- A small control door, of clear PVC 5 mm thick, needs something on its outer face for the fingers to pull.
- Datum: a point on the door's outer face, 74 mm above its lower edge, on a vertical line 9 mm from the free edge. A control film begins 16 mm from that line on the other side.
- Behind the door sits the steel strike of a magnetic catch. Its two M3 screws come through the door on that line, 1.5 mm below and 29.5 mm above the datum. They reach 5.8 mm beyond the outer face and must end in this part.
- Load: the catch lets go at about 40 N.
- Wet gloves with traces of ferric chloride touch it.
- One per machine, 60 a year.

Two jobs meet here: a hold for wet fingers, and an anchor for the strike's screws. A flat bar standing on edge does both. It is routed from 8 mm clear PVC, which resists the etchant and can be cemented to the door.

The bar is 100 mm long and stands 25 mm proud, enough for gloved fingertips. The two outer corners are cut back by 10 mm so that they do not catch a sleeve.

The screws enter the long edge, in the middle of its thickness. Each hole is tapped M3 for 8 mm and drilled to 10 mm, so a screw that reaches 5.8 mm never bottoms. About 2.5 mm of PVC remain on each side of the thread. Spread over the foot of 100 × 8 mm, the 40 N pull is only 0.05 MPa.

CAD program (CadQuery, mm):

```python
"""Door grip. x runs up the door, y out from its outer face, z toward its free edge; the brief's datum is at (0, 0, PANE / 2)."""

import cadquery as cq

PANE = 8
GRIP_L, GRIP_H, GRIP_CHAMFER = 100, 25, 10
CONTROL_Z = 134
CATCH_Z = 148
STRIKE_HOLES = 31
STRIKE_THREAD, STRIKE_HOLE = 8, 10  # the strike's screws also hold the door's grip


def make_grip():
    return (
        cq.Workplane("XY")
        .box(GRIP_L, GRIP_H, PANE, centered=(True, False, False))
        .edges("|Z and >Y")
        .chamfer(GRIP_CHAMFER)
    )


grip = make_grip()
strike = cq.Workplane("XZ", origin=(CATCH_Z - CONTROL_Z, 0, PANE / 2))
for d, depth in ((3, STRIKE_THREAD), (2.5, STRIKE_HOLE)):
    grip = grip.cut(strike.rarray(STRIKE_HOLES, 1, 2, 1).circle(d / 2).extrude(-depth))

result = grip
```
